The rear wheel of a small mower is steered 90 degrees each way through a pair of spur gears. This is the large one, on the steering shaft; 30,000 a year.

Datum: the top of the lower ball bearing, on the shaft's axis, z up, in mm. The upper bearing starts at z 20. Both inner rings are 20 x 23.8, and the gear has to keep them apart with a little end float.

The shaft is 20 thick with a flat 8.5 from its centre, from z 1 upward, which faces the pinion when the wheel is straight. It must slide 5 mm through the gear while the gear stays put.

The pinion has 20 teeth of module 1.5, 20 degrees, and stands 45 away, its teeth from z 2 to 11.5. Torque on the shaft reaches 6 N m. Two fixed stops, 3 wide, reach from radius 17 to 29 up to z 2.5, each 104 degrees round from the point opposite the pinion. The gear must hit them before the wheel's cable is overtwisted. Round the shaft the housing has a collar from radius 14.3 to 19, up to z 2.5, and outside it three ribs up to z -2.5. Greased, dry housing.

The 45 mm centre distance and 20-tooth pinion leave 40 teeth, a ratio of 2:1. At 6 N m the teeth carry 6/0.030 = 200 N. Over a face of 8 mm that bends a tooth by about 43 MPa, which PA6-GF30 can take, so the gear is moulded and needs no cutting.

Its hub doubles as the spacer between the bearings. It runs from z 0 to 19.8, leaves 0.2 mm of float, and its ends are 23.8 across to press on the inner rings only.

The bore is 20.1 with its flat at 8.55, so the shaft can slide. It has no draft: these sizes hold all the way from z 1.5 to 19.8, so the flat drives over 18.3 mm. At 6 N m the edge of the shaft's flat, 5.27 from the centre, presses with about 1140 N, which is 62 N per mm of length. The play, 0.05 mm at the flat and 0.05 at the round, lets the shaft turn 1.1 degrees before that edge bears. Once the edge has bedded in by about 0.06 mm, it bears on a strip 2 mm wide. The middle of the strip is only 4.27 from the centre, so the force grows to about 1405 N, or 38 MPa, which PA6-GF30 can take; the bedding adds some 0.7 degrees of play. A draft of 0.6 degrees both ways from z 3.5 would take the flat another 0.17 mm off the shaft at the top and gather the force on a short length round z 3.5, where the plastic would creep and the steering gain more play. The round opposite the flat takes the same force back, so it has no draft either. The mould needs a polished core here, and a sleeve that pushes the gear off it by the end of the hub.

A finger, 7 x 4.2 mm, hangs below the teeth at a radius of 24. It meets the fixed stops at about 95 degrees, just past the working range. The web between hub and teeth is thinned to 3 mm, so the toothed rim shrinks evenly.

CAD program (CadQuery, mm):

```python
"""Steering gear. z counts from the ground, so the datum, the top of the lower bearing, is at z 162 here; x points to the pinion."""

import math
import cadquery as cq

KINGPIN_D = 20
KINGPIN_FLAT = 8.5
KINGPIN_BEARING = (20, 32, 7, 23.8)
LOWER_BEARING_Z = 155
UPPER_BEARING_Z = 182
END_FLOAT = 0.2
MODULE = 1.5
GEAR_TEETH = 40
GEAR_Z = 165.5
GEAR_WIDE = 8


def tan(degrees):
    return math.tan(math.radians(degrees))


def oblong(wide, long, r):
    return cq.Sketch().rect(wide, long).vertices().fillet(r)


def turned(profile):
    """A solid of revolution about z from its half section (r, z)."""
    return cq.Workplane("XZ").polyline(profile).close().revolve(360, (0, 0, 0), (0, 1, 0))


def flatted(d, flat, start, end):
    """A round with one flat toward +x."""
    half = math.sqrt((d / 2) ** 2 - flat**2)
    return (
        cq.Workplane("XY", origin=(0, 0, start))
        .moveTo(flat, half)
        .threePointArc((-d / 2, 0), (flat, -half))
        .close()
        .extrude(end - start)
    )


FLAT_Z = LOWER_BEARING_Z + KINGPIN_BEARING[2] + 1


def spur_gear(teeth, start, wide, backlash=0.15):
    """Involute teeth of 20 degrees, the first on +x."""
    pitch = MODULE * teeth / 2
    base, root, tip = pitch * math.cos(math.radians(20)), pitch - 1.25 * MODULE, pitch + MODULE

    def at(r, k, side):
        involute = [math.tan(a) - a for a in (math.radians(20), math.acos(min(base / r, 1)))]
        angle = 2 * math.pi * k / teeth + side * ((math.pi * MODULE / 2 - backlash) / (2 * pitch) + involute[0] - involute[1])
        return (r * math.cos(angle), r * math.sin(angle))

    radii = (root, max(base, root + 0.6), pitch, (pitch + tip) / 2, tip)
    outline = cq.Workplane("XY", origin=(0, 0, start)).moveTo(*at(root, 0, -1))
    for k in range(teeth):
        if k:
            outline = outline.lineTo(*at(root, k, -1))
        outline = (
            outline.spline([at(r, k, -1) for r in radii[1:]], includeCurrent=True)
            .lineTo(*at(tip, k, 1))
            .spline([at(r, k, 1) for r in radii[-2::-1]], includeCurrent=True)
        )
    return outline.close().extrude(wide)


GEAR_TOP = UPPER_BEARING_Z - END_FLOAT

low, root = LOWER_BEARING_Z + KINGPIN_BEARING[2], MODULE * (GEAR_TEETH / 2 - 1.25)

groove = turned([(12.6, GEAR_Z + GEAR_WIDE), (12.8, GEAR_Z + 3), (root - 2.7, GEAR_Z + 3), (root - 2.5, GEAR_Z + GEAR_WIDE)])
hub = turned([(0, low), (11.9, low), (12.2, GEAR_Z), (12.2, GEAR_Z + GEAR_WIDE), (11.9, GEAR_TOP), (0, GEAR_TOP)])

narrowing = 2 * 6 * tan(1)
lug = (
    cq.Workplane("XY", origin=(-24, 0, GEAR_Z - 5))
    .placeSketch(
        oblong(7 - narrowing, 4.2 - narrowing, 0.3),
        oblong(7, 4.2, 0.4).moved(cq.Location(cq.Vector(0, 0, 6))),
    )
    .loft(ruled=True)
)

bore = flatted(KINGPIN_D + 0.1, KINGPIN_FLAT + 0.05, FLAT_Z + 0.5, GEAR_TOP)  # without draft, so that the flat drives over its whole length
entry = cq.Workplane("XY", origin=(0, 0, low)).circle((KINGPIN_D + 0.3) / 2).extrude(FLAT_Z + 0.5 - low)

result = (
    spur_gear(GEAR_TEETH, GEAR_Z, GEAR_WIDE)
    .cut(groove)
    .union(hub)
    .union(lug)
    .cut(bore)
    .cut(entry)
)
```
